A satellite antenna rides under a dome on a drone's arm, and this part is the floor of that housing. Measured from the middle of its underside, with x outward, it stands on a flat post that takes two 2.2 mm tapping screws at (-3, ±7) mm. A thin aerial lead comes up through a 4 mm hole at the centre. The antenna is a disc 43 mm across, glued to this part; under it, the screw heads need 1.8 mm and the lead needs room to turn. The dome is ASA, 50 mm outside and 46 mm inside at its open rim, and is to be joined for good and tight against rain. Sun and frost reach it, loads are below 1 N, and 20,000 are made a year.

The dome is ASA, so the base is too: like materials weld, and ASA stands sunlight. A weld gives a rain-tight joint without a seal or more screws. But flat on flat the rim would weld in patches and let rain in, so the floor has a bead for the ultrasonic weld to melt. It is of triangular section and runs all round under the middle of the rim, 48 across, 1 wide and 0.5 high.

The floor is a 50 mm disc, 2 thick, so the dome's rim lands on its edge. Just inside, a low ring 45.4 across fits the dome's 46 mm bore with 0.3 to spare all round, and centres it before welding.

The same ring carries the antenna. It stands 3 above the floor and is 41.4 across inside, so the 43 mm disc rests on it by 0.8 all round. The 3 mm beneath is enough for the screw heads and for the lead, which comes through a 4 mm hole.

No face is undercut, so a two-part mould makes it without slides.

The model, in build123d:

```python
"""RTK base."""

from math import radians, tan
from build123d import *

UP = (0, 0, 1)
DOWN = (0, 0, -1)
WALL = 2
DRAFT = 1
M2_CLEAR = 2.4
RTK_X = 24
RTK_D = 50
BEAD_D, BEAD_W, BEAD_H = RTK_D - WALL, 1, 0.5  # under the middle of the dome's rim; it melts in welding
RTK_SCREWS = [(21, 7), (21, -7)]


def lean(height, draft=DRAFT):
    return abs(height) * tan(radians(draft))


def rod(at, d0, d1, length, way=UP):
    plane = Plane(at, z_dir=way)
    return Solid.make_cylinder(d0 / 2, length, plane) if d0 == d1 else Solid.make_cone(d0 / 2, d1 / 2, length, plane)


def bore(at, d, depth, way=DOWN, draft=0):
    """A hole that is d across at its bottom, at one point or at each of a list."""
    add([rod(p, d + 2 * lean(depth, draft), d, depth, way) for p in (at if isinstance(at, list) else [at])], mode=Mode.SUBTRACT)


def turned(profile, axis=Axis.Z, mode=Mode.ADD):
    """A revolved feature from (diameter, place along the axis)."""
    points = [(along, 0, -d / 2) if axis == Axis.X else (d / 2, 0, along) for d, along in profile]
    revolve(Face(Wire.make_polygon(points)), axis, mode=mode)


inner = RTK_D - 2 * WALL - 0.6
with BuildPart() as base:
    turned([(4, 0), (RTK_D - 2, 0), (RTK_D, WALL), (BEAD_D + BEAD_W, WALL), (BEAD_D, WALL + BEAD_H), (BEAD_D - BEAD_W, WALL), (inner, WALL), (inner - 0.6, WALL + 3), (inner - 4, WALL + 3), (inner - 4.4, WALL), (4, WALL)])
    for x, y in RTK_SCREWS:
        bore((x - RTK_X, y, WALL), M2_CLEAR, WALL)

result = base.part
```
